- Covers the back of the hand and four fingers of an air-driven glove, carries the finger drives, and is their only tie in tension.
- Datum, measured flat: on the seam to the wrist wrap, which runs straight from y = −26 to 40 mm, and on down the hand's sides to (−1, −47.6) and (−2.3, 55). X points to the fingertips, y to the thumb.
- First drive support of each finger (x, y, heading): index 12.8, 25.7, 9°; middle 18, −0.5, 3°; ring 10.7, −19.3, −2.3°; little 0.6, −42.5, −29.5°.
- Supports are 15 mm wide and follow every 15 mm. The ring's row curves 2.7° a support toward the little finger.
- Fingertips lie 114, 117, 117 and 100 mm past the first supports. Finger pockets, 22 mm wide outside, join there.
- The hand's arch tilts the ring's part by 22° and the little finger's by 33° more.
- At the fist each drive pulls with 7.5 N, and a long finger's cloth must grow by about 34 mm over 80.
- 20,000 a year.

Growth decides the cloth. Neoprene faced with four-way stretch jersey, 2 mm thick and of 0.4 MPa, stretches by 7.5 / (22 × 2) / 0.4 = 43% across a 22 mm finger. Over 80 mm that gives the 34 mm asked for.

All four fingers and the back of the hand are one piece, cut flat on a steel-rule die. No seam crosses the knuckles, where it would stop the stretch. The soft cloth follows the hand's arch as it is sewn, and its thumb edge rolls down by 83 degrees.

The fingers are 22 mm wide along their pockets to meet them edge to edge. That leaves 3.5 mm beside each 15 mm support for an edge seam. At the root they narrow to 20 mm, which makes room for the webs. There the stretch reaches 47%, slightly past the 45% at which the jersey goes taut, so this is the place to watch in tests. The webs are rounded, by 2 to 8.5 mm, so that they do not start a tear.

The part in build123d (millimetres):

```python
"""Back panel."""

import functools
import itertools
import math
from build123d import *

PITCH = 15  # clip to clip
CLOTH = 2
FINGER_HALF, ROOT_HALF, WAIST_R = 11, 10, 150  # a finger is a little narrower at its root
LONG_POCKET, SHORT_POCKET = (3.5, 5.5, 17, 57), (3.5, 5.5, 18, 49)
FINGERS = {
    "index": (12.8, 25.7, 9, 7, 114, LONG_POCKET),
    "middle": (18, -0.5, 3, 7, 117, LONG_POCKET),
    "ring": (10.7, -19.3, -2.3, 7, 117, LONG_POCKET),
    "little": (0.6, -42.5, -29.5, 6, 100, SHORT_POCKET),
}
SWAY = {"ring": -2.7}  # it curves toward the little finger by so much at each chamber
WEBS = [(34, 31.5, 4.6), (31, 38.3, 2), (22.5, 27.5, 8.5)]  # how far along the finger on either side, and the radius


def allowance(bend):
    return math.radians(bend[3]) * (bend[4] + CLOTH / 2)


def bend_line(bend):
    return Pos(bend[0], bend[1]) * Rot(0, 0, bend[2])


def rolled(bend, share=1):
    """Takes the flat to where it lies after that share of the bend."""
    line, width, outer = bend_line(bend), allowance(bend), bend[4] + CLOTH
    return line * Pos(0, -width / 2, -outer) * Rot(-bend[3] * share, 0, 0) * Pos(0, width * (0.5 - share), outer) * line.inverse()


def beyond(*bends):
    return functools.reduce(lambda place, bend: place * rolled(bend), bends, Location())


def roll_from(x, y, heading, angle, radius):
    """The bend that starts at the line through x, y."""
    middle = (Pos(x, y) * Rot(0, 0, heading) * Pos(0, allowance((0, 0, 0, angle, radius)) / 2)).position
    return middle.X, middle.Y, heading, angle, radius


def outline(corners):
    with BuildSketch(mode=Mode.PRIVATE) as flat:
        Polygon(*[corner[:2] for corner in corners], align=None)
        for x, y, radius in corners:
            if radius:
                fillet(flat.vertices().sort_by_distance((x, y, 0))[0], radius)
    face = flat.face()
    return face if face.normal_at().Z > 0 else -face


def roll_zone(flat, bend, steps=8):
    """The curved cloth of one bend: a sector of a tube, trimmed to the pattern's edges."""
    line, width, far = bend_line(bend), allowance(bend), 300
    local = flat.moved(line.inverse())
    marks = [*local.vertices(), *(arc @ (k / 4) for arc in local.edges().filter_by(GeomType.CIRCLE) for k in (1, 2, 3))]
    corners = [round(mark.Y / width + 0.5, 3) for mark in marks if abs(mark.Y) < width / 2 - 0.05]
    shares = sorted({0, 1, *corners, *(k / steps for k in range(steps) if all(abs(k / steps - c) > 0.02 for c in corners))})
    sections = []
    for share in shares:
        y = width * (share - 0.5)
        ends = [v.X for edge in local.intersect(Edge.make_line((-far, y), (far, y))).edges() for v in edge.vertices()]
        frame = [(min(ends), y, 1), (max(ends), y, 1), (max(ends), y, -CLOTH - 1), (min(ends), y, -CLOTH - 1)]
        sections.append(Wire.make_polygon(frame).moved(rolled(bend, share) * line))
    start = Face(Wire.make_polygon([(x, -width / 2, z) for x, z in ((-far, 0), (far, 0), (far, -CLOTH), (-far, -CLOTH))]))
    sector = Solid.revolve(start, bend[3], Axis((0, -width / 2, -bend[4] - CLOTH), (-1, 0, 0))).moved(line)
    return sector.intersect(Solid.make_loft(sections, ruled=True)).solids()


def sewn_shape(corners, chains):
    """The pattern as it lies in the glove, its face at z = 0."""
    flat = outline(corners)
    side = lambda bend, way: Face.make_rect(800, 400).moved(bend_line(bend) * Pos(0, 200 + way * allowance(bend) / 2))
    panels, zones, base = [], [], flat
    for chain in chains:
        base = base - side(chain[0], -1)
        for k, bend in enumerate(chain):
            panel = flat.intersect(side(bend, 1)).faces()[0]
            for earlier in chain[:k]:
                panel = panel.intersect(side(earlier, 1)).faces()[0]
            panel = panel - side(chain[k + 1], -1) if k + 1 < len(chain) else panel
            panels += [(face, beyond(*chain[: k + 1])) for face in panel.faces()]
            zones += [solid.moved(beyond(*chain[:k])) for solid in roll_zone(flat, bend)]
    with BuildPart() as cloth:
        add([Solid.extrude(face, (0, 0, -CLOTH)).moved(place) for face, place in panels + [(face, Location()) for face in base.faces()]] + zones)
    return cloth.part


def station(finger, along=0):
    """On the flat back, that far along a finger from its first clip."""
    x, y, heading = FINGERS[finger][:3]
    turn = Rot(0, 0, SWAY.get(finger, 0) * along / PITCH / 2)
    return Pos(x, y) * Rot(0, 0, heading) * turn * Pos(along, 0) * turn


def seam_long(trough):
    return trough[3] / math.cos(math.radians(trough[2]))


def fingertip(finger):
    """On the flat back, at the end of a finger, and in line with its pocket."""
    long, pocket = FINGERS[finger][4:]
    return station(finger, long - seam_long(pocket) / 2) * Pos(seam_long(pocket) / 2, 0)


def corner_at(frame, along, across, radius=0):
    spot = (frame * Pos(along, across)).position
    return spot.X, spot.Y, radius


def finger_edge(finger, near, far):
    """Up the little finger's side of a finger, round its tip and down the thumb's side; near and far are each root's place along it, and its radius."""
    tip, mouth = fingertip(finger), -seam_long(FINGERS[finger][5])
    side = lambda way, root: [corner_at(station(finger, root[0]), 0, way * ROOT_HALF, root[1]), corner_at(tip, mouth, way * FINGER_HALF, WAIST_R), corner_at(tip, 0, way * FINGER_HALF, FINGER_HALF - 0.2)]
    return side(-1, near) + side(1, far)[::-1]


RING_BEND, LITTLE_BEND = (0, -10.1, 179.5, 22, 7), (0, -19.5, 157, 33, 8)
THUMB_EDGE = roll_from(0, 31.8, 12.5, 83, 9)
ROOTS = [(24, 20), *((along, web[2]) for web in WEBS for along in web[:2]), (24, 40)]  # of each finger's two edges, from the thumb's side
FINGER_EDGES = [finger_edge(finger, ROOTS[2 * n + 1], ROOTS[2 * n]) for n, finger in enumerate(FINGERS)]
BACK = [
    (-1, -47.6, 0), (-7, -46.6, 0), (-8, -51.5, 3), *itertools.chain(*FINGER_EDGES[::-1]),
    (13, 42, 12), (3, 55, 2), (-2.3, 55, 0), (0, 40, 0), (0, -26, 0),
], [[THUMB_EDGE], [RING_BEND, LITTLE_BEND]]

result = sewn_shape(*BACK)
```
